If the outer stop of an air cylinder is removed or set too far out, the piston must not hit the rod cover metal to metal. A buffer on the rod prevents that.
- Rod: 5.96 mm, with a groove 5.1 mm in diameter and 1.5 mm wide. The groove begins 1.2 mm ahead of the rod's rear shoulder.
- A flat 11.8 mm collar sits against that shoulder, behind the buffer.
- At full normal stroke, 3.5 mm remains between collar and cover. The outer stop gives by up to 0.6 mm, and the buffer must not touch before then.
- The cover's flat face starts at 6.6 mm diameter.
- Air enters through a 2 mm hole in the 12.8 mm bore wall, right beside the buffer at full stroke.
- Thrust 79 N; greased air, -10 to 60 °C.
- It goes on over the rod's rear end. 6,000 a year.

Of the 3.5 mm, the ring takes 2.5 mm. That leaves 1 mm at full stroke, so the outer stop can give its 0.6 mm before the bumper touches.

The outside is 10 mm. In the 12.8 mm bore this keeps a 1.4 mm passage all round for the air that enters beside it. The face that meets the cover is 44 mm², so 79 N makes 1.8 MPa.

The ring must not wander along the rod, so a bead 1 mm long and 5.3 mm in bore snaps into the groove. To get there it stretches 12% over the rod, which polyurethane (TPU) allows and a hard plastic would not.

The ring is moulded and parted at one face.

The model, in OpenSCAD:

```openscad
// Rod bumper. z = 0 is the face toward the rod cover, with the bead; the face at z = 2.5 lies against the collar, at the rod's rear shoulder.

$fn = 96;

rod_d = 6;

// its bead snaps into a groove in the rod
bumper_d = 10;
bumper_t = 2.5;
bead_d = 5.3;
bead_t = 1;

eps = 0.01;

difference() {
    cylinder(d = bumper_d, h = bumper_t);
    translate([0, 0, -eps])
        cylinder(d = bead_d, h = bumper_t + 2 * eps);
    translate([0, 0, bead_t])
        cylinder(d = rod_d, h = bumper_t - bead_t + eps);
}
```
